Under a mower's emergency stop button we need a cross-piece that ties two side rails together and holds two switches. It has to survive people slapping the button. It sits under the shell, damp but out of the sun.

Millimetres, X forward, Y left, Z up from the ground under the rear axle. The rails' inner faces are at Y ±95. Their bosses, 6 wide in X, end at Z 232 and take 2.9 screws from below at X 50 and 94, Y ±90.5.

Both switches have M12 necks and panel nuts. The stop switch stands upright at 66/0 with its panel face at Z 232; its plunger's top, 8 across, is at Z 251 and bottoms after 4. The other points rearward at Y -70, Z 257, face at X 46; its lead comes up from below. Two springs, 6.2 inside, stand at 78/±50, Z 232.

The button's foot hangs at Z 251.3 over X 66, reaches Y ±16.6 and swings down about X 132. At 4.4° of swing the button's side walls land on the rails' bosses. Stop it before the switch bottoms. 15,000 a year.

The slap decides this part. Two posts stand at Y ±13, either side of the stop switch, and end at Z 247.6. The button's foot lands on them after 3.2° of swing. Tilted so, it presses the plunger's rear edge, at X 62: 70 × tan 3.2° less the gap of 0.3 puts the plunger 3.6 mm down, 0.4 mm before it bottoms, so the blow goes into the plate and not the switch. Once a hard slap has bent the plate by 1.4 mm, the button's side walls land on the rails' bosses, and the rails take the rest.

The plate is 62 mm by 190 mm and 3 mm thick. Ribs 9 mm deep run across under it, 172 mm long, with two of them 13 mm either side of the switch, and shorter ribs tie them together. Glass-filled nylon gives the stiffness, and moulding makes plate, posts and switch wall in one piece.

The second switch sits in an upright 3 mm wall with a 12.2 mm hole, and a 6 mm hole behind it passes the lead. Small pips centre the springs. Two keys at each end fit between the rail's bosses, so the bridge finds its place before the four screws go in.

The part in CadQuery (millimetres):

```python
"""Stop bridge. A ribbed plate under the stop button."""

import math
import cadquery as cq


def pairs(*spots):
    """Places (x, y) on the left, and the same on the right."""
    return [(x, s * y) for x, y in spots for s in ((1, -1) if y else (1,))]


WALL = 3
SMALL_CLEAR = 3.3
STOP_PIVOT = (132, 250.5)
STOP_SWING = 3.2
STOP_SPRING = (78, 50)
BRIDGE, BRIDGE_Z, BRIDGE_SCREWS = (42, 104), 232, [(50, 90.5), (94, 90.5)]  # it ties the rails and carries both switches
STOP_SWITCH, COVER_SWITCH, SWITCH_H, SWITCH_GAP = (66, 0), (46, -70, 257), 19, 0.3  # their panel faces
GUARD_Y = 13
RAIL_Y = 95


def tan(degrees):
    return math.tan(math.radians(degrees))


def cone(x, y, root, tip, d, draft=0.6):
    """A boss: d across at its tip, and wider toward its root."""
    height = tip - root
    return cq.Workplane(obj=cq.Solid.makeCone(d / 2 + height * tan(draft), d / 2, height, cq.Vector(x, y, root)))


def rib(x, y, length, width, root, tip, draft=0.55):
    """A rib centred on (x, y), length along x and width along y at its root, narrowing by the draft."""
    inset = abs(tip - root) * tan(draft)
    return (
        cq.Workplane("XY", origin=(x, y, root))
        .rect(length, width)
        .workplane(offset=tip - root)
        .rect(length - 2 * inset, width - 2 * inset)
        .loft(ruled=True)
    )


def switch_wall():
    """The outline (y, z) of the wall that holds the cover switch."""
    _, y, z = COVER_SWITCH
    return [(y + u, v) for u, v in ((-11, BRIDGE_Z), (11, BRIDGE_Z), (10.6, z + 4), (5, z + 10), (-5, z + 10), (-10.6, z + 4))]


(x0, x1), half, low, (x, y) = BRIDGE, RAIL_Y - 0.1, BRIDGE_Z - WALL, STOP_SWITCH
middle = (x0 + x1) / 2
guard = BRIDGE_Z + SWITCH_H + SWITCH_GAP - (STOP_PIVOT[0] - x + 0.8) * tan(STOP_SWING)

bridge = cq.Workplane("XY", origin=(middle, 0, low)).box(x1 - x0, 2 * half, WALL, centered=(True, True, False))

for u in (x0 + 1.5, x - GUARD_Y, x + GUARD_Y, x1 - 1.5):
    bridge = bridge.union(rib(u, 0, 2.2, 2 * 86, low + 1, low - 9))
for _, v in pairs((0, GUARD_Y), (0, 60)):
    bridge = bridge.union(rib(middle, v, x1 - x0 - 2, 2, low + 1, low - 8.8))

for _, v in pairs((0, GUARD_Y)):
    bridge = bridge.union(rib(x, v, 8, 3, low + 1, guard))
for u, v in pairs(STOP_SPRING):
    bridge = bridge.union(cone(u, v, low + 1, BRIDGE_Z + 4, 4.4, 8))

# two keys each side lie between the rail's bosses and place it
key_end = half - 0.4
for (u, _), way in zip(BRIDGE_SCREWS, (1, -1)):
    for s in (1, -1):
        bridge = bridge.union(rib(u + way * 4.1, s * (86 + key_end) / 2, 2, key_end - 86, low + 1, BRIDGE_Z + 3, 3))

bridge = bridge.union(
    cq.Workplane("YZ", origin=(COVER_SWITCH[0], 0, 0))
    .polyline(switch_wall())
    .close()
    .moveTo(*COVER_SWITCH[1:])
    .circle(6.1)
    .extrude(WALL)
)

for spots, d in ((pairs(*BRIDGE_SCREWS), SMALL_CLEAR), ([STOP_SWITCH], 12.2), ([(x + 20, COVER_SWITCH[1])], 6)):
    bridge = bridge.cut(
        cq.Workplane("XY", origin=(0, 0, low - 1)).pushPoints(spots).circle(d / 2).extrude(WALL + 2)
    )

result = bridge
```
